A core drill slides on a carriage along a feed screw. The bed joins the screw's two end blocks and rests on posts. Datum: the screw's axis at the rear end; z forward, y up, x left.

- Rear block: z 0 to 16, 189 wide, underside at y -22, corners rounded at 5. M5 threads in each side at z 8, y -8 and 10.
- Front leg: z 396 to 424, 189 wide, running down to y -99. M5 threads in each side at z 403 and 417, y 13.
- Posts: tops at y -25, M8 screws at (x, z) = (47.5, 42), (23.5, 78), (-42.5, 68).
- Carriage: 183 wide, underside at y -17, relieved to -14 over the screws, whose heads and washers are 6.9 high.
- Feed motor: 40 mm across, axis at y -48, z 296 to 396.
- Guide rods: two of steel, 25 across, at x ±73 and y 0, from block to leg. The carriage runs on them.
- Drill housing passes at y 31; the drill's axis is at x -50.5, y 105.
- Thrust 1 kN, peak 1.5. One a year.

Both blocks need side faces to screw to, and the posts need a floor. A channel gives all three from one sheet: 195 wide, 46 high and 424 long outside. I use 3 mm 5052-H32, which folds well at an inside radius of 4.

The floor lies on the posts at y -25, so its top is at -22. The screw heads then reach -15.1 and pass under the carriage's relief with 1.1 mm to spare. The side walls end at y 21, below the drill housing.

The leg runs down through the floor's level, so the floor stops at z 286. That also leaves the feed motor open from above. From there the side walls' lower edges slope up to the front.

Drilling pushes the rear block back and stretches the bed. At the front holes about 98 mm² remains, so 1.5 kN gives 15 N/mm² of plain tension. The bit pushes 105 mm above the screw, and most of that bending goes into the guide rods, which are about twenty times as stiff as the walls are there. Even if a fifth of the 158 Nm stayed in the walls, it would add about 70 N/mm² at their edges. The bit also pushes 50.5 mm to the side: 76 Nm on walls 192 apart is 0.4 kN more in one of them, or 8 N/mm². Together that is about 93 N/mm², and the sheet yields at about 160 or more. The cut edges are broken by hand.

CAD program (build123d, mm):

```python
"""Drill bed."""

import math
from functools import cache
from build123d import *

CLEARANCE = {2: 2.4, 2.5: 2.9, 3: 3.4, 4: 4.5, 5: 5.5, 6: 6.6, 8: 9, 10: 11}
COUNTERBORE = {3: 6.5, 4: 8, 5: 10, 6: 11, 8: 15}
SUNK_HEAD = 2.24  # ISO 10642, times the thread
EDGE_BREAK = 0.3  # on the cut edges that a hand meets
DRILL_REAR = -400
BED_X = 137.5
BED_HALF = 97.5
BED_Z = 386
BED_H = 46
BED_T = 3
BED_LENGTH = 396
LEG_T = 28
POSTS = [(90, -358), (114, -322), (180, -332)]
SCREW_Z = 411
BED_BOLTS = [(8, -8), (8, 10), (BED_LENGTH + 7, 13), (BED_LENGTH + LEG_T - 7, 13)]


def facing(point, normal):
    return Plane(point, z_dir=normal).location


def outline(*corners):
    """A face through corners (x, y), or (x, y, radius) where it is rounded; a negative radius is a chamfer."""
    points, bends = [Vector(*c[:2]) for c in corners], []
    for k, corner in enumerate(corners):
        at, size = points[k], corner[2] if len(corner) > 2 else 0
        back, on = (points[k - 1] - at).normalized(), (points[(k + 1) % len(points)] - at).normalized()
        half = math.radians(back.get_angle(on)) / 2
        reach = size / math.tan(half) if size > 0 else -size
        crown = at + (back + on).normalized() * (size / math.sin(half) - size) if size > 0 else None
        bends.append((at + back * reach, crown, at + on * reach))
    edges = []
    for (start, crown, end), following in zip(bends, bends[1:] + bends[:1]):
        if start != end:
            edges.append(Edge.make_three_point_arc(start, crown, end) if crown else Edge.make_line(start, end))
        if end != following[0]:
            edges.append(Edge.make_line(end, following[0]))
    return Face(Wire(edges))


def strip(points, t, r):
    """The section of a bent sheet: one face runs through the points, the metal lies to their left, r is the inside radius."""
    spots = [Vector(*p) for p in points]
    ways = [(b - a).normalized() for a, b in zip(spots, spots[1:])]
    near, far = [], []
    for spot, before, after in zip(spots, ways[:1] + ways, ways + ways[-1:]):
        left, turn_left = Vector(-before.Y - after.Y, before.X + after.X) / (1 + before.dot(after)), before.cross(after).Z
        radii = (0, 0) if abs(turn_left) < 1e-9 else (r + t, r) if turn_left > 0 else (r, r + t)
        near.append((spot.X, spot.Y, radii[0]))
        far.append(((spot + left * t).X, (spot + left * t).Y, radii[1]))
    return outline(*near, *far[::-1])


def plate(face, start, end, plane=Plane.XY, mode=Mode.ADD):
    """Extrudes a face between two heights over a plane."""
    extrude(plane.offset(start) * face, amount=end - start, dir=plane.z_dir, mode=mode)


def fold(part, points, t, r, start, end, plane=Plane.XY):
    """A sheet that is bent along a path, between two heights over a plane."""
    part.folds = (points, t, r, plane)
    plate(strip(points, t, r), start, end, plane)


def hole(part, seats, steps, **record):
    """Sinks a hole of steps (diameter, depth) at each seat, and keeps it in the piece's hole table for the programs."""
    if not hasattr(part, "blank"):
        part.blank, part.holes = part.part, []
    lead = max(steps[0][0] / 4, 1) if "head" in record else 0  # a head's seat on a curved face opens above it
    corners = [(0, lead), (steps[0][0] / 2, lead), *((d / 2, -depth) for d, depth in steps[not lead:])]
    cutter = Solid.revolve(Plane.XZ * outline(*corners, *[(0, corners[-1][1])] * (corners[-1][0] > 0)), 360, Axis.Z)
    add([seat * cutter for seat in seats], mode=Mode.SUBTRACT)
    part.holes += [{"seat": seat, **record} for seat in seats]


def drill(part, seats, d, depth, reamed=False):
    hole(part, seats, [(d, 0), (d, depth)], d=d, depth=depth, reamed=reamed)


def clear(part, seats, m, depth, sunk=False, bored=0):
    """A screw's clearance hole: plain, countersunk, or counterbored so deep."""
    d = CLEARANCE[m]
    if sunk:
        head = SUNK_HEAD * m
        hole(part, seats, [(head, 0), (d, (head - d) / 2), (d, depth)], d=d, depth=depth, head=head, sunk=True)
    elif bored:
        hole(part, seats, [(COUNTERBORE[m], 0), (COUNTERBORE[m], bored), (d, bored), (d, depth)], d=d, depth=depth, head=COUNTERBORE[m], bored=bored)
    else:
        drill(part, seats, d, depth)


def dress(part, t):
    """Breaks the cut edges of a sheet that is too long to tumble, before its holes."""
    def square(edge):
        one, other = (face.normal_at(edge @ 0.5) for face in part.faces() if edge in face.edges())
        return one.get_angle(other) > 45

    part.blank, part.holes = part.part, []
    chamfer([edge for edge in part.edges() if abs(edge.length - t) > 0.001 and square(edge)], EDGE_BREAK)


def finished(part):
    """The piece, with what the programs need: its shape before drilling, its turned section, its bends and its hole table."""
    piece = part.part
    piece.shop = {fact: getattr(part, fact, None) for fact in ("blank", "section", "folds")} | {"holes": getattr(part, "holes", [])}
    return piece


SIDE = Plane.YZ  # the cut at the front is drawn in the bed's own y and z, and runs across it
BED_BOTTOM = BED_Z - SCREW_Z
LEG_FACE = BED_LENGTH + LEG_T
POST_SEATS = [facing((BED_X - x, BED_BOTTOM + BED_T, y - DRILL_REAR), (0, 1, 0)) for x, y in POSTS]


def bed_seats(bolts, half):
    return [facing((way * half, y, z), (way, 0, 0)) for way in (1, -1) for z, y in bolts]


@cache
def make_drill_bed():
    """A channel whose floor is cut back at the front, for the feed motor."""
    rim, cut = BED_BOTTOM + BED_H, BED_LENGTH - 110
    with BuildPart() as bed:
        fold(bed, [(-BED_HALF, rim), (-BED_HALF, BED_BOTTOM), (BED_HALF, BED_BOTTOM), (BED_HALF, rim)], BED_T, 4, 0, LEG_FACE)
        plate(outline((BED_BOTTOM - 1, cut), (BED_BOTTOM + 9, cut), (0, LEG_FACE), (BED_BOTTOM - 1, LEG_FACE)), -BED_HALF, BED_HALF, SIDE, Mode.SUBTRACT)
        dress(bed, BED_T)
        clear(bed, POST_SEATS, 8, BED_T)
        clear(bed, bed_seats(BED_BOLTS, BED_HALF), 5, BED_T)
    return finished(bed)


result = make_drill_bed()
```
